On a drone's landing gear, a level 16 mm brace meets a sloping 20 mm leg; their axes cross at 66° in one plane. This part is one half of the joint, on one side of that plane, and a mirrored half closes from the other. The leg bends in hard landings and must not be drilled. The brace ends 15 mm short of the crossing and has a 3.1 mm cross hole 28 mm from the crossing point. Battery and payload hang on the brace and load each joint with up to 270 N downward. The gear stands in wet grass, and 2,400 of this half are needed a year.

The half shell has two round seats at an odd angle, which a mould gives for nothing. PA6-GF30 is stiff enough to clamp and does not corrode the aluminium.

The leg is held by friction alone over 34 mm. It slopes 34.5° from upright, so 270 N downward is 222 N along it. With a friction of 0.2 on two faces, that needs about 560 N of clamping; whether the nylon keeps this over time is to be tested.

One M3 screw passes beside the leg, 15 mm from the crossing, just clear of the tube. The other goes through the brace's hole and locks it positively. Flat bosses seat head and nut 12 mm from the joint plane, which suits a 30 mm screw.

Each half stops 0.4 mm short of that plane, so the screws squeeze the tubes before the halves touch. The walls are 3 mm, with the seats open to the joint face for the mould.

The model, in build123d:

```python
"""Tee right."""

import functools
import math
from build123d import *

ARM_Z = 645                                    # the arms' axis above the ground
AZIMUTHS = [30, 90, 150, 210, 270, 330]        # of the drone's six arms; this leg stands under the first
DRAFT = 1.0                                    # mouldings
CORE_DRAFT = 0.55                              # screw holes
M3_CLEAR = 3.4
HUB_BOTTOM = -36
LEG_D = 20
LEG_TOP_RADIUS = 152
SKID_CORNER = (426, 360)
FOOT_D = 28
BRACE_D = 16
TEE_WALL, TEE_LENGTH, TEE_REACH, TEE_GAP = 3, 34, 42, 0.4
TEE_BOLTS, TEE_SEAT, TEE_BOSS = (-15, 28), 12, 8   # beside the leg, through the brace; height and width of their seats


def lean(height, angle):
    return height * math.tan(math.radians(angle))


def polar(radius, angle, side=0.0):
    """The point at radius along an azimuth, and side to the left of it."""
    c, s = math.cos(math.radians(angle)), math.sin(math.radians(angle))
    return (radius * c - side * s, radius * s + side * c)


def turned(profile, axis=Axis.Z, arc=360):
    """A solid of revolution: (radius, z) points about Z, or (x, radius) points about X."""
    with BuildPart() as solid:
        with BuildSketch(Plane.XZ):
            Polygon(*profile, align=None)
        revolve(axis=axis, revolution_arc=arc)
    return solid.part


def boss(d, root, tip, angle=DRAFT):
    """A round boss or cored hole along Z, d across at its tip and wider at its root."""
    return turned([(0, root), (d / 2 + lean(abs(tip - root), angle), root), (d / 2, tip), (0, tip)])


LEG_TOP = Vector(*polar(LEG_TOP_RADIUS, AZIMUTHS[0]), ARM_Z + HUB_BOTTOM)
LEG_FOOT = Vector(*SKID_CORNER, FOOT_D / 2)
LEG_UP = (LEG_TOP - LEG_FOOT).normalized()
TEE_ANGLE = math.degrees(math.acos(-LEG_UP.X))   # between a leg and its brace or skid
TEE_SCREWS = [(x, 0) for x in TEE_BOLTS]


def tee_seats():
    end = TEE_LENGTH / 2 + 1
    with BuildPart() as seats:
        with Locations(Rot(0, 0, TEE_ANGLE)):
            add(turned([(-end - 2, 0), (-end, LEG_D / 2), (end, LEG_D / 2), (end + 2, 0)], Axis.X))
        add(turned([(0, 0), (0, BRACE_D / 2), (TEE_REACH + 1, BRACE_D / 2), (TEE_REACH + 3, 0)], Axis.X))
    return seats.part


@functools.cache
def make_tee_left():
    """Half of the tee that clamps an undrilled leg and is bolted through a brace, lying on its joint face: the brace runs along X."""
    leg, brace, end = LEG_D / 2, BRACE_D / 2, TEE_LENGTH / 2
    with BuildPart() as tee:
        with Locations(Rot(0, 0, TEE_ANGLE)):
            add(turned([(-end, 0), (-end, leg), (0.15 - end, leg + TEE_WALL), (end - 0.15, leg + TEE_WALL), (end, leg), (end, 0)], Axis.X))
        add(turned([(0, 0), (0, brace + TEE_WALL), (TEE_REACH - 0.15, brace + TEE_WALL), (TEE_REACH, brace), (TEE_REACH, 0)], Axis.X))
        with Locations(*TEE_SCREWS):
            add(boss(TEE_BOSS, 0, TEE_SEAT))
        split(bisect_by=Plane.XY.offset(TEE_GAP))
        add(tee_seats(), mode=Mode.SUBTRACT)
        with Locations(*TEE_SCREWS):
            add(boss(M3_CLEAR - 0.1, TEE_SEAT, 0, CORE_DRAFT), mode=Mode.SUBTRACT)
    return tee.part


with BuildPart() as tee:
    add(make_tee_left())
    mirror(about=Plane.XZ, mode=Mode.REPLACE)

result = tee.part
```
